Six equal posts hold the two lower decks of a teaching robot apart.

- Deck faces: 87 mm apart, parallel.
- Each deck is 4 mm thick with a 3.4 mm hole at the post. An M3 × 10 screw comes through it at each end, so 6 mm of thread reaches the post.
- The upper screws are opened by hand many times in a semester.
- A display holder presses over two of the posts from above. It needs a smooth round surface and takes its bore from the post.
- Load: a leash catch pulls the decks apart with 65 N over all six.
- 300 a year.

Threads that are opened often belong in metal, so the post is 6061-T6 aluminium. Bright round bar of 6.35 mm is already smooth enough for the display holder. The lathe only has to cut it to 87 mm, chamfer it by 0.3 mm and work the ends.

Around an M3 thread this bar leaves a wall of 1.7 mm. The pull is only 65 / 6 = 11 N a post, so strength does not set the diameter.

Each end is tapped 8 mm deep, 2 mm more than the screw enters, in a 2.5 mm hole drilled 10 mm deep for the tap's lead. Drilling right through would mean a hole 35 diameters long, for nothing. A small countersink at each mouth helps the thumb screws start straight.

The model, in build123d:

```python
"""Long standoff."""

from math import radians, tan
from build123d import *

UP = (Align.CENTER, Align.CENTER, Align.MIN)
POST_D, POST_CHAMFER = 6.35, 0.3
LONG_L = 87
POST_THREAD, POST_CORE, POST_TAPPED, POST_DRILLED, THREAD_MOUTH = 3, 2.5, 8, 10, 0.4
length = LONG_L
blind = True

mouth = (POST_THREAD + THREAD_MOUTH) / 2
with BuildPart() as post:
    Cylinder(POST_D / 2, length, align=UP)
    chamfer(post.edges().filter_by(GeomType.CIRCLE), POST_CHAMFER)
    with Locations(Pos(), Pos(0, 0, length) * Rot(180, 0, 0)):
        Cone(mouth, 0, mouth, align=UP, mode=Mode.SUBTRACT)
        Cylinder(POST_THREAD / 2, POST_TAPPED if blind else length, align=UP, mode=Mode.SUBTRACT)
        if blind:
            Cylinder(POST_CORE / 2, POST_DRILLED, align=UP, mode=Mode.SUBTRACT)
            with Locations((0, 0, POST_DRILLED)):
                Cone(POST_CORE / 2, 0, POST_CORE / 2 / tan(radians(59)), align=UP, mode=Mode.SUBTRACT)  # the drill's point

result = post.part
```
